Every slot in a pump motor's stator needs an insulating lining between its 48 enamelled wires, 0.9 mm thick, and the steel. The core is 100 mm long with 36 slots. Measured from the motor's axis, a slot runs from 48.4 mm to a round bottom at 62.6 mm and widens from 4.5 to 6.4 mm; below it the tooth tips leave a 2.5 mm mouth. The motor runs continuously on 460 V in rooms of up to 40 °C. The wires are drawn in through the mouth past stamped edges, a separate wedge then closes it inside the lining, and varnish fixes everything. Insulation must also cover the core's end edges. That makes 108,000 linings a year.

The lining has to insulate without using up the slot. Polyester film does so at 0.25 mm: unfolded it is about 32 mm wide, so it takes some 8 of the slot's 76 mm². The voltage to earth peaks at only 460 / √3 × √2 = 376 V, so the thickness serves mainly to survive the wires being pulled in over sharp laminations.

Each piece is a plain rectangle cut on a steel-rule die, which suits 108,000 a year. It is formed hot to the slot's round bottom, so it keeps its U shape and lies against the steel instead of springing into the wires' room.

Both flanks reach up to 48.4 mm, under the tooth tips. These overhang the slot by 1 mm on each side and hold the film's edges while the coils go in. At 106 mm long it stands 3 mm out of each end of the core, which keeps the wires off the edge where they start to bend.

The part in FreeCAD (millimetres):

```python
"""Slot liner. It reaches up under the tips of the teeth."""

import math
import FreeCAD as App
import Part
from FreeCAD import Vector

CORE_LONG = 100
SLOTS = 36
SLOT_TOP = 48.4
SLOT_ROUND_AT = 59.4
SLOT_ROUND = 3.2
SLOT_PITCH = 360 / SLOTS
SLOT_FLANK = SLOT_PITCH / 2  # so that the teeth have parallel sides
LINER, LINER_CUFF = 0.25, 3


def rise(run, angle):
    return run * math.tan(math.radians(angle))


def slot_shape(start, inset=0):
    """One stator slot along X from the radius start outward, or what lies inset within it."""
    radius = SLOT_ROUND - inset
    x = SLOT_ROUND_AT - radius * math.sin(math.radians(SLOT_FLANK))
    y = radius * math.cos(math.radians(SLOT_FLANK))
    half = y - rise(x - start, SLOT_FLANK)
    bottom = Part.Arc(Vector(x, -y, 0), Vector(SLOT_ROUND_AT + radius, 0, 0), Vector(x, y, 0))
    sides = Part.makePolygon([
        Vector(x, y, 0),
        Vector(start, half, 0),
        Vector(start, -half, 0),
        Vector(x, -y, 0),
    ])
    return Part.Face(Part.Wire([bottom.toShape()] + sides.Edges))


reach = CORE_LONG / 2 + LINER_CUFF
length = Vector(0, 0, 2 * reach)
liner = slot_shape(SLOT_TOP).extrude(length).cut(slot_shape(SLOT_TOP, LINER).extrude(length))
liner.translate(Vector(0, 0, -reach))

result = liner
Part.show(result)
```
